An operator steps onto a floor scrubber and steadies himself by a loop handle on the machine's plastic tank. The handle is a steel tube of 20 mm diameter and 2 mm wall, with its two legs 130 mm apart and its grip 72 mm high. This part joins it to the tank's flat shoulder, where two M8 threaded inserts lie flush, 70 mm apart and centred between the legs. The shoulder falls 22° towards the rear, and the handle lies along that fall. It must stand a level pull of 400 N to the rear at the grip. It is used indoors and splashed now and then. The yearly need is 400.

The pull tries to tip the handle, and the foot has to pass that on to two inserts in plastic. One plate under both legs does this better than two separate flanges, because it spreads the pressure over the tank.

On the slope, the 400 N act as 372 N along the handle and 148 N off the tank. Shared by two stiff legs, the first gives 6.7 N m at each base and 103 N up or down. The second adds 1.2 N m and 74 N up at the front leg, which lifts. At the front screw, 30 mm inboard, that makes 13.2 N m. The section there is 30 mm wide less a 9 mm hole and 5 mm thick, so it sees 151 MPa. S235 is enough.

The outline is a slot shape, 160 × 30 mm, which leaves 5 mm round each tube for the weld and no corners to catch clothing. It is cut flat by laser and powder coated with the handle.

A 5 mm hole under each leg vents the tube. Without it the air would be sealed in when the coating is baked.

CAD program (build123d, mm):

```python
"""Handle foot."""

from functools import cache
from build123d import *

HANDLE = (130, 72, 32)
HANDLE_TUBE = (20, 2)
HANDLE_FOOT_T = 5
CLEAR = {3: 3.4, 4: 4.5, 4.2: 4.5, 5: 5.5, 6: 6.6, 8: 9, 10: 11}
CUT = Mode.SUBTRACT


@cache
def make_handle_foot():
    with BuildPart() as foot:
        with BuildSketch():
            SlotCenterToCenter(HANDLE[0], HANDLE_TUBE[0] + 10)
            for span, d in ((70, CLEAR[8]), (HANDLE[0], 5)):
                with GridLocations(span, 0, 2, 1):
                    Circle(d / 2, mode=CUT)
        extrude(amount=HANDLE_FOOT_T)
    return foot.part


result = make_handle_foot()
```
